If the drive ever overruns, something soft has to stop the piston at each end of an actuator's barrel. Please design that stop, the same for both ends: 600 a year.

The barrel's bore is 80 mm. At each end the stop rests on a flat metal face with a round nose in its middle, 60 mm across and 2 mm high. The piston's rear face is a ring from 65 to 78 mm across; its front face runs from 51 to 78 mm. A slot 14 mm wide cuts through both on one side. At the end of normal stroke the piston stands 13 mm from the flat face, and at least 4 mm of that must stay free.

An overrun comes at 50 mm/s with 13.6 kN still pushing; expect about 22 kN at the worst moment. Metal must not meet metal. There is grease and oil mist, at 5 to 40 °C.

Grease and oil point to nitrile rubber, and the force to a hard grade, 90 Shore A. The shape is a plain flat ring, so a steel-rule die cuts it from strip. A mould would add nothing here.

The bore is 60 mm, so the nose centres the ring while it is bonded. The outside is 76 mm, which leaves 2 mm all round in the barrel for the rubber to bulge; a ring that filled the bore would hardly yield. Thickness is 8 mm. That keeps 5 mm free at the end of stroke and puts 6 mm of rubber above the nose.

The rear end is the harder case, because the piston touches only from 65 to 76 mm, less the slot: 13,600 N on 1,140 mm² is 12 MPa. I estimate a squeeze of 2.7 mm at 22 kN, which leaves over 3 mm before metal meets. That needs a test.

The model, in CadQuery:

```python
"""Buffer."""

import cadquery as cq

NOSE_D = 60
BUFFER_D, BUFFER_T = 76, 8  # 90 Shore A; a full-speed overrun squeezes it 2.7, and it has room to bulge for 3

buffer = cq.Workplane("XY").circle(BUFFER_D / 2).circle(NOSE_D / 2).extrude(BUFFER_T)

result = buffer
```
